In a robot's wrist, this shaft takes torque from a bevel wheel and gives it to the ring gear of the tool flange. Distances run rearward from the floor of the gear room.

- **Ring gear:** 68 teeth, module 1.25, 20°, profile shift −0.3, axis 50 mm away, teeth from −19.5 to −1.5 mm.
- **Bearings:** needles for a 12 mm shaft from 0 to 16 mm, and for a 10 mm shaft from 67 to 77 mm. A 1 mm thrust washer lies on the floor, in front, and a second on the front wall of the bevel wheel's pocket, from 31 to 32 mm.
- **Bevel wheel:** 11 mm bore, 20 mm hub, back face at 32.1 mm, teeth toward the rear. It waits in its pocket while the shaft comes in from the front.

The tool axis peaks at 90 N m and 620°/s and reverses constantly. The wheel must never slip. Flank play should be 0.03 mm, though housings vary by a few hundredths. Greased for long intervals; 400 a year.

An axis distance of 50 mm against 68 teeth leaves 12 teeth. So few would be undercut, so they get a profile shift of +0.3, which also matches the ring gear's −0.3.

The shaft enters from the front, so it only ever steps down: pinion, 12 mm journal, 11.02 mm wheel seat, 10 mm tail. The wheel is pressed against the shoulder at 32.1 mm, and a 3 mm cross pin secures it against slip. The bevel teeth push the wheel forward, so its back face runs on the second thrust washer. The pinion's rear face meets the first one only when the shaft moves back through its 0.1 mm of end play.

Peak torque is 90 × 12 / 68 = 16 N m, or 61 MPa of shear in the wheel seat, before the notch of the pin's hole. Tooth load is 16 / 0.0075 = 2.1 kN, and the needles run straight on the shaft, so both want a hard skin. I use 16MnCr5, turned, hobbed and case-hardened, then ground on journals, wheel seat and flanks.

Shafts are ground in steps of 0.01 mm of tooth thickness. Each wrist gets the one that suits its measured centres.

CAD program (FreeCAD, mm):

```python
"""Offset shaft.

z runs rearward from the pinion's rear face, which is 1 mm in front of the gear room's floor.
GEAR_FLOOR, BEVEL_FLOOR, REAR_NEEDLES_Y and CROSS_PIN_Y count rearward from the wrist's bending axis, 53 mm behind that floor.
"""

import math
import FreeCAD as App
import Part
from FreeCAD import Vector

PRESS = 0.02
LEAD = 0.6  # lead-in chamfers


def polar(r, degrees, z):
    return Vector(r * math.cos(math.radians(degrees)), r * math.sin(math.radians(degrees)), z)


def turned(profile):
    """A half section (radius, z), revolved."""
    points = [Vector(r, 0, z) for r, z in profile]
    face = Part.Face(Part.makePolygon(points + points[:1]))
    return face.revolve(Vector(0, 0, 0), Vector(0, 0, 1), 360)


def steps(count, start):
    return [start + 360 * k / count for k in range(count)]


class Gear:
    def __init__(self, module, teeth, shift=0, backlash=0.06):
        self.module = module
        self.teeth = teeth
        self.shift = shift
        self.backlash = backlash
        self.r = module * teeth / 2
        self.tip = self.r + module * (1 + shift)
        self.root = self.r - module * (1.25 - shift)

    def half(self, radius):
        """Half the angle that a tooth fills at that radius, for a pressure angle of 20 degrees."""
        pressure = math.radians(20)
        base = self.r * math.cos(pressure)
        roll = math.acos(base / max(radius, base))
        thick = self.module * (math.pi / 2 + 2 * self.shift * math.tan(pressure)) - self.backlash
        return math.degrees(thick / 2 / self.r + math.tan(pressure) - pressure - math.tan(roll) + roll)

    def sketch(self, z):
        """The outline, with a tooth on +x."""
        radii, bends = (self.root, self.r, self.tip), []
        for a in steps(self.teeth, 0):
            bends.append([polar(r, a - self.half(r), z) for r in radii])
            bends.append([polar(r, a + self.half(r), z) for r in radii[::-1]])
        edges = []
        for bend, following in zip(bends, bends[1:] + bends[:1]):
            edges.append(Part.Arc(*bend).toShape())
            edges.append(Part.LineSegment(bend[-1], following[0]).toShape())
        return Part.Face(Part.Wire(edges))


J6_PINION = Gear(1.25, 12, 0.3, 0.015)
FRONT_NEEDLES, REAR_NEEDLES = (12, 19, 16), (10, 14, 10)

GEAR_FLOOR = -53
BEVEL_FLOOR = -22
REAR_NEEDLES_Y = 14
GEAR_WIDTH = 18
WASHER = (12.1, 19.5, 1)
OFFSET_WIDTH, OFFSET_JOURNAL, OFFSET_STEP = GEAR_WIDTH + 0.5, BEVEL_FLOOR - GEAR_FLOOR + 2 * WASHER[2] + 0.1, 47
OFFSET_LENGTH, JOURNAL_R, TAIL_R = REAR_NEEDLES_Y + REAR_NEEDLES[2] - GEAR_FLOOR + WASHER[2], FRONT_NEEDLES[0] / 2, REAR_NEEDLES[0] / 2
SPRING_PIN_D = 3  # nominal diameter: that of the drilled hole
J6_SEAT, CROSS_PIN_Y = 11, -16.5  # the bevel wheel is pressed against a shoulder, where it grips with 36 N m against a peak of 16, and pinned
WHEEL_SEAT_R = (J6_SEAT + PRESS) / 2
OFFSET_PROFILE = [(0, 0), (JOURNAL_R, 0), (JOURNAL_R, OFFSET_JOURNAL), (WHEEL_SEAT_R, OFFSET_JOURNAL), (WHEEL_SEAT_R, OFFSET_STEP),
                  (TAIL_R, OFFSET_STEP + 2), (TAIL_R, OFFSET_LENGTH - LEAD), (TAIL_R - LEAD, OFFSET_LENGTH), (0, OFFSET_LENGTH)]

pinion = J6_PINION.sketch(-OFFSET_WIDTH).extrude(Vector(0, 0, OFFSET_WIDTH))
shaft = turned(OFFSET_PROFILE).fuse(pinion)

# cross pin
cross_pin = Part.makeCylinder(SPRING_PIN_D / 2, 2 * JOURNAL_R + 0.5,
                              Vector(-JOURNAL_R, 0, CROSS_PIN_Y - (GEAR_FLOOR - WASHER[2])), Vector(1, 0, 0))
shaft = shaft.cut(cross_pin).removeSplitter()

result = shaft
Part.show(result)
```
